A brushed motor in a sealed underwater pod sheds about 30 W, and still air round its can carries too little of that away. This part leads the heat from the can, 30 mm in diameter, to the aluminium housing, which the sea cools. The housing ends in a 44 mm bore, 12 mm long, with a 0.5 mm chamfer and a flat end face out to 51 mm; the can runs through it on the same axis and beyond. Two M3 rods pass parallel to the axis at 17.5 mm radius, opposite each other. The motor must still slide out for replacement. The space is dry, and 500 are needed a year.

Heat has to cross a 7 mm ring between can and housing, so the ring is solid 6061. Over its 7.5 mm length, 30 W costs only 30 × ln(43.8 / 30.1) / (2π × 167 × 0.0075) = 1.4 K. The joints matter more, and I keep them thin.

The plug is 43.8 mm across and 6 mm long, which leaves 0.1 mm all round for heat-conducting epoxy in the housing. The bore of 30.1 mm leaves 0.05 mm round the can for thermal paste, so the motor still slides out. The epoxy cures with the motor in place, which centres the bore on it.

A flange of 46 mm, 1.5 mm thick, stops on the housing's end face and sets the depth. Two 3.2 mm holes pass the rods and leave 0.85 mm of metal towards the bore. The piece is turned, with small lead-ins on plug and bore, then drilled in a jig.

The part in CadQuery (millimetres):

```python
"""Motor collar. Bonded into the housing's spigot, round the motor's can, on which it sits with thermal paste. Its flange stands on z = 0."""

from math import cos, radians, sin
import cadquery as cq

DRAW_R = 17.5
DRAW_ANGLES = (45, 225)
DRAW_HOLE = 3.2
HEAT_COLLAR, HEAT_FLANGE, HEAT_BORE = (43.8, 6), (46, 1.5), 30.1  # leads the motor's heat to the housing
HEAT_COLLAR_OUT = [(HEAT_COLLAR[0] / 2 - 0.3, -HEAT_COLLAR[1]), (HEAT_COLLAR[0] / 2, 0.3 - HEAT_COLLAR[1]), (HEAT_COLLAR[0] / 2, 0), (HEAT_FLANGE[0] / 2, 0), (HEAT_FLANGE[0] / 2, HEAT_FLANGE[1])]
HEAT_COLLAR_IN = [(HEAT_BORE / 2 + 0.3, -HEAT_COLLAR[1]), (HEAT_BORE / 2, 0.3 - HEAT_COLLAR[1]), (HEAT_BORE / 2, HEAT_FLANGE[1])]


def polar(r, angle):
    return r * cos(radians(angle)), r * sin(radians(angle))


DRAW_HOLES = [polar(DRAW_R, a) for a in DRAW_ANGLES]

draw_holes = (
    cq.Workplane("XY", origin=(0, 0, -HEAT_COLLAR[1]))
    .pushPoints(DRAW_HOLES)
    .circle(DRAW_HOLE / 2)
    .extrude(HEAT_COLLAR[1] + HEAT_FLANGE[1])
)

collar = (
    cq.Workplane("XZ")
    .polyline([*HEAT_COLLAR_OUT, *reversed(HEAT_COLLAR_IN)])
    .close()
    .revolve(360, (0, 0, 0), (0, 1, 0))
    .cut(draw_holes)
)

result = collar
```
